Under each air spring of an isolation table goes an elastic column that lets the spring move sideways but hardly sink. It joins a steel plate below to an aluminium piston above, both 62 mm in outer diameter with a 20 mm bore where they meet the column. A 14 mm post stands in the bore and ends the sideways motion at 3 mm. The column carries 1.7 kN, may be up to 30 mm high, and should be below 80 N/mm sideways yet above 1,000 N/mm upright. Dry air at up to 0.7 MPa fills the bore, at 5 to 40 °C. Production is 600 a year.

Sideways stiffness depends on the total rubber height, upright stiffness on how freely the rubber can bulge. So I divide the height into thin layers.

The column is natural rubber of 40 Shore A, 24 mm high: five layers of 4 mm, with four pockets 1 mm high and 59 mm in diameter between them for steel shims. The shims are moulded in, and 1.5 mm of rubber covers their outer edge.

- **Sideways:** with a shear modulus of about 0.45 MPa, 0.45 x 2,705/20 = 61 N/mm. At 3 mm the strain is only 15%.
- **Upright:** each layer's shape factor is (62 - 20)/(4 x 4) = 2.6; one undivided 20 mm layer would have 0.5. I estimate about 2,300 N/mm, against some 270 undivided.

Both stiffnesses need testing. The column is compression moulded and bonds to plate, shims and piston in the same cure.

The model, in CadQuery:

```python
"""Shear mount. Vulcanised to mount plate, shims and piston in one cure. The shims make it stiff upright and leave it soft sideways."""

import cadquery as cq

NECK_D = 62
SHIM_D = 59
SHIM_T = 1
LAYERS, LAYER_T = 5, 4  # natural rubber of 40 Shore A
STACK_H = LAYERS * LAYER_T + (LAYERS - 1) * SHIM_T
SHEAR = 3
POST_D = 14
MOUNT_BORE = POST_D + 2 * SHEAR
UP = (True, True, False)
SHIMS = [(0, 0, k * (LAYER_T + SHIM_T) - SHIM_T) for k in range(1, LAYERS)]

shims = cq.Workplane("XY").pushPoints(SHIMS).cylinder(SHIM_T, SHIM_D / 2, centered=UP)

mount = (
    cq.Workplane("XY")
    .circle(NECK_D / 2)
    .circle(MOUNT_BORE / 2)
    .extrude(STACK_H)
    .cut(shims)
)

result = mount
```
